Please design the nut that holds a robot's tool flange in its bearing. Measure forward from the bearing's front face. The flange has an external M68 × 1 thread from 1.5 to 9 mm. The nut must press on the inner ring, which is 79.75 mm across at its face, and never touch the outer ring, which stands still while flange and nut turn. A fixed cap surrounds the nut, with a bore of 91 mm and a floor at 11 mm. Collisions tilt the flange with up to 178 N m, which tries to lift the ring off its shoulder. The nut goes on from the front before the cap is fitted. It runs in grease. We need 1,500 a year.

I turn and thread the nut from C45 tube. Its outside diameter is 79 mm, just inside the edge of the inner ring, so it uses almost the whole face and cannot rub on the outer ring.

A thickness of 8 mm leaves 3 mm to the cap and, less the front chamfer, engages 6.1 mm of thread. The tilting moment pulls on the thread like 4 × 178 / 0.068 = 10.5 kN. Over a shear area of π × 68 × 6.1 / 2 = 652 mm² that is 16 MPa, so the thread has ample strength.

Six holes of 2.5 mm, 3 mm deep on a 73 mm circle, take a pin socket from the front. Both ends of the thread are chamfered so that it starts easily, and thread-locking compound secures it.

The model, in build123d:

```python
"""Flange nut."""

import math
from collections import namedtuple
from build123d import *

Land = namedtuple("Land", "way at w h")
Seat = namedtuple("Seat", "way at d depth lead", defaults=[0])
Pocket = namedtuple("Pocket", "way at rounds depth")  # its outline is the hull of rounds (u, v, radius)
Groove = namedtuple("Groove", "way at d bore depth")  # a ring in a face
Undercut = namedtuple("Undercut", "way at d bore depth")  # behind a bore, which a disc cutter passes
Holes = namedtuple("Holes", "way at d depth kind through", defaults=["drill", False])  # drill, tap, ream or spot
WAYS = {"+X": (1, 0, 0), "-X": (-1, 0, 0), "+Y": (0, 1, 0), "-Y": (0, -1, 0), "+Z": (0, 0, 1), "-Z": (0, 0, -1)}
ACROSS = {"X": Plane.YZ, "Y": Plane.XZ, "Z": Plane.XY}
PITCH = {3: 0.5, 4: 0.7, 5: 0.8, 6: 1, 8: 1.25, 10: 1.5, 12: 1.75, 16: 2}


def polar(r, angle):
    return r * math.cos(math.radians(angle)), r * math.sin(math.radians(angle))


def spaced(count, first=0):
    return [first + 360 * k / count for k in range(count)]


def on(axis, origin, spots):
    """Points (u, v) on the plane across an axis: y and z across X, x and z across Y, x and y across Z."""
    return [Vector(origin) + ACROSS[axis].from_local_coords(spot) for spot in spots]


def ring(axis, centre, circle, angles):
    return on(axis, centre, [polar(circle / 2, angle) for angle in angles])


STOCK = 3  # a Land is cut three times as high as this; the nut has none
NUT_D = 68
NUT_T = 8
NUT_HOLES = Holes("+Z", ring("Z", (0, 0, NUT_T), NUT_D + 5, spaced(6)), 2.5, 3)  # for a pin socket


def facing(way, at):
    """The plane through a point that looks the given way."""
    return Plane(Vector(at), ACROSS[way[1]].x_dir, WAYS[way])


def hull(rounds):
    """The face that a band round the circles (u, v, radius) encloses."""
    steps = [max(rounds, key=lambda c: c[0] * math.cos(a) + c[1] * math.sin(a) + c[2]) for a in (math.radians(k + 0.5) for k in range(360))]
    rim = [c for k, c in enumerate(steps) if c != steps[k - 1]]
    pairs = list(zip(rim, rim[1:] + rim[:1]))
    turns = [math.degrees(math.atan2(b[1] - a[1], b[0] - a[0]) - math.acos((a[2] - b[2]) / math.dist(a[:2], b[:2]))) for a, b in pairs]
    touch = lambda c, angle: Vector(c[:2]) + polar(c[2], angle)
    edges = []
    for k, (a, b) in enumerate(pairs):
        sweep_angle = (turns[k] - turns[k - 1]) % 360
        edges += [Edge.make_three_point_arc(touch(a, turns[k - 1]), touch(a, turns[k] - sweep_angle / 2), touch(a, turns[k])), Edge.make_line(touch(a, turns[k]), touch(b, turns[k]))]
    return Face(Wire(edges))


def outline(points, radius=0):
    """A polygon with rounded corners."""
    with BuildSketch() as sketch:
        Polygon(*points, align=None)
        if radius:
            fillet(sketch.vertices(), radius)
    return sketch.face()


def broken(profile, size=0.5, sharp=()):
    """A profile (r, z), given anticlockwise, with a lead-in chamfer on each square outside corner."""
    points = []
    for before, here, after in zip(profile[-1:] + profile[:-1], profile, profile[1:] + profile[:1]):
        a, b = Vector(before) - Vector(here), Vector(after) - Vector(here)
        if here[0] and here not in sharp and abs(a.dot(b)) < 1e-6 and a.cross(b).Z < 0 and min(a.length, b.length) > 2.2 * size and abs(a.X * a.Y) < 1e-6:
            points += [tuple(Vector(here) + side.normalized() * size)[:2] for side in (a, b)]
        else:
            points.append(here)
    return points


def turned(profile, radius=0, plane=Plane.XY):
    """A profile (r, z) revolved about a plane's z."""
    with BuildPart() as part:
        revolve(plane * (Plane.XZ * outline(profile, radius)), Axis(plane.origin, plane.z_dir))
    return part.part


def core_depth(holes):
    """How deep the drill's full diameter goes."""
    return holes.depth + (0 if holes.through else 2 * PITCH[holes.d] if holes.kind == "tap" else 1 if holes.kind == "ream" else 0)


def removed(cut):
    """The metal that a machined feature takes away."""
    way = Vector(WAYS[cut.way])
    if isinstance(cut, Land):
        return [Solid.extrude(facing(cut.way, cut.at) * Face.make_rect(cut.w, cut.h), way * 3 * STOCK)]
    if isinstance(cut, Pocket):
        return [Solid.extrude(Pos(cut.at) * (ACROSS[cut.way[1]] * hull(cut.rounds)), way * -cut.depth)]
    r = cut.d / 2
    if isinstance(cut, (Groove, Undercut)):
        inner = cut.bore / 2 * isinstance(cut, Groove)
        return [turned([(inner, 0), (inner, -cut.depth), (r, -cut.depth), (r, 0)], plane=facing(cut.way, cut.at))]
    if isinstance(cut, Seat):
        mouth = [(r, -cut.lead), (r + cut.lead, 0)] if cut.lead else [(r, 0)]
        return [turned([(0, 0), (0, -cut.depth), (r, -cut.depth), *mouth], plane=facing(cut.way, cut.at))]
    core, deep = r - (PITCH[cut.d] / 2 if cut.kind == "tap" else 0.1), core_depth(cut)
    floor = [(core, -deep), (core, -cut.depth)] if deep > cut.depth else []
    hole = turned([(0, 0), (0, -deep), *floor, (r, -cut.depth), (r, 0)])
    return [facing(cut.way, at) * hole for at in cut.at]


def machine(cuts):
    """Cuts faces, seats, pockets and holes from the part that is being built."""
    add([solid for cut in cuts for solid in removed(cut)], mode=Mode.SUBTRACT)


def nut_profile(bore):
    mouth = NUT_D / 2 + 0.4
    return broken([(bore / 2, mouth - bore / 2), (mouth, 0), (NUT_D / 2 + 5.5, 0), (NUT_D / 2 + 5.5, NUT_T), (mouth, NUT_T), (bore / 2, NUT_T - mouth + bore / 2)], 0.4)


with BuildPart() as nut:
    add(turned(nut_profile(NUT_D)))
    machine([NUT_HOLES])

result = nut.part
```
